A robot's gripper turns ±360° under its wrist. Its cable and air hose, in one braid about 15 mm thick, lie in a loose loop between a fixed spool and a tray that turns with the gripper. The tray is yours. Fitters must be able to see the lead without taking anything off.

Datum: the turning axis and the gripper plate's top, a 300 mm square.
- Robot flange: a 160 mm spigot touches the plate; from 8 mm up it is 216 mm across.
- Plate: four M6 threads on a 192 circle, on the square's diagonals; eight screw heads, 17.5 across, at x = ±65 and ±125, y = ±137.5.
- Lead: winds on the spool at 126 mm radius, is clipped at (201, 131), and goes down to the gripper at (150, 187). Repeated bends should stay over 40 mm.
- Wrist: the spool's underside is 6 mm up; outside the spool's 140 mm radius, nothing lower than 95 mm. Stay within 305 mm radius.

400 a year, indoors, dusty.

A shallow, clear dish with almost no load suits vacuum forming: 3 mm PETG over one turned tool, cheap at 400 a year. The floor stays near 3 mm; the wall, drawn as 3, stretches to about 2, which is enough to hold the lead in. The wall leans out 3° so that the dish comes off the tool, and its foot has a 9 mm outer radius.

The floor's radius is 280 mm, and the rim reaches 283. The lead then lies at about 262 mm outside and 126 inside, so its U-turn has a radius of (262 − 126) / 2 = 68 mm. The real loop may lie tighter, and must be tried. The wall is 50 mm high, which holds the lead in and stays 45 mm under the wrist.

A 163 mm hole fits round the spigot. The four fixing screws lie under the flange's rim, so low heads are needed. Their holes, and the clip's, are 8.2 mm, for steel sleeves that keep the screws from squeezing the plastic. Eight 22 mm holes clear the plate's screw heads, and a 56 mm hole lets the lead down.

The model, in CadQuery:

```python
"""Cable tray."""

from math import cos, radians, sin, tan
import cadquery as cq

TOOL_SPIGOT_D = 160
NECK, SPACER = 300, (25, 110)
TRAY_R, TRAY_HEIGHT, TRAY_THICK, TRAY_CORNER, TRAY_DRAFT = 280, 50, 3, 9, 3
TRAY_SCREW_CIRCLE, TRAY_CLIP_AT, TRAY_OUTLET_AT, TRAY_OUTLET_D = 192, (240, 33), (150, 187), 56
LIMITER_D = 8  # steel sleeves take the screws' load off the tray


def polar(radius, angle):
    return radius * cos(radians(angle)), radius * sin(radians(angle))


SPACER_PLACE = (NECK - SPACER[0]) / 2
NECK_SCREWS = [(x, y) for y in (-SPACER_PLACE, SPACER_PLACE) for x in (-125, -65, 65, 125)]
TRAY_CLIP = polar(*TRAY_CLIP_AT)
TRAY_SCREWS = [polar(TRAY_SCREW_CIRCLE / 2, a) for a in (45, 135, 225, 315)]
TRAY_SLOPE = tan(radians(TRAY_DRAFT))


def tray_wall(inset, top=TRAY_HEIGHT):
    """The solid within the tray's section from its axis to its rim, so far inside its outer face."""
    return (
        cq.Workplane("XZ")
        .polyline([
            (0, inset),
            (TRAY_R - inset + inset * TRAY_SLOPE, inset),
            (TRAY_R - inset + top * TRAY_SLOPE, top),
            (0, top),
        ])
        .close()
        .revolve(360, (0, 0, 0), (0, 1, 0))
        .faces("<Z")
        .edges()
        .fillet(TRAY_CORNER - inset)
    )


result = (
    tray_wall(0)
    .cut(tray_wall(TRAY_THICK))
    .copyWorkplane(cq.Workplane("XY"))
    .pushPoints([(0, 0)])
    .circle((TOOL_SPIGOT_D + 3) / 2)
    .cutBlind(TRAY_THICK)
    .pushPoints([TRAY_OUTLET_AT])
    .circle(TRAY_OUTLET_D / 2)
    .cutBlind(TRAY_THICK)
    .pushPoints([*TRAY_SCREWS, TRAY_CLIP])
    .circle((LIMITER_D + 0.2) / 2)
    .cutBlind(TRAY_THICK)
    .pushPoints(NECK_SCREWS)
    .circle(22 / 2)
    .cutBlind(TRAY_THICK)
)
```
